A fan's louver is driven by friction and slips when a hand stops it. Between the louver and the spring that loads it we need a part that turns with the drive, so that the slipping louver does not drag the spring round.

Its datum is the louver's collar face, a ring from 12.4 to 17.4 mm across. Through it passes the drive's spigot, 11.9 mm across, with a flat 4.76 mm from its axis. The spring rests on the other side: 16.5 mm outside, 13.5 mm inside, 31 N. Friction may reach 0.3. The louver's recess leaves ample room outward. The spring's length allows 1.5 mm for this part. One per fan makes 100,000 a year, for use in dry rooms.

The drag to resist is 0.3 × 31 N × 7.5 mm = 70 N mm. A flat in the hole takes it: acting 3.6 mm from the middle, the force on the spigot's flat is about 19 N, which 1.5 mm of steel carries easily.

The washer is 20 mm across, so it covers both the collar and the spring. The hole is 12.2 mm with its flat at 4.9 mm. It slides on freely, yet cannot turn past the spigot's flat.

It is stamped from galvanised strip, which resists rust in a room. One stroke pierces the hole and blanks the edge, so the two stay concentric. Tumbling then takes off the burr, which would otherwise scrape the louver.

The part in CadQuery (millimetres):

```python
"""Clutch washer. Keyed to the drive's spigot, it keeps the slipping louver's drag off the spring"""

from math import sqrt
import cadquery as cq

PLAY = 0.2
SPIGOT_D = 12
SPIGOT_FLAT = 4.7
WASHER_D, WASHER_T, WASHER_BORE, WASHER_FLAT = 20, 1.5, SPIGOT_D + PLAY, SPIGOT_FLAT + PLAY


def flatted(body, d, flat):
    """The outline of a shaft or bore along z with a flat on its -y side."""
    half = sqrt((d / 2) ** 2 - flat**2)
    return (
        body.moveTo(-half, -flat)
        .lineTo(half, -flat)
        .threePointArc((0, d / 2), (-half, -flat))
        .close()
    )


washer = flatted(cq.Workplane("XY").circle(WASHER_D / 2), WASHER_BORE, WASHER_FLAT).extrude(WASHER_T)

result = washer
```
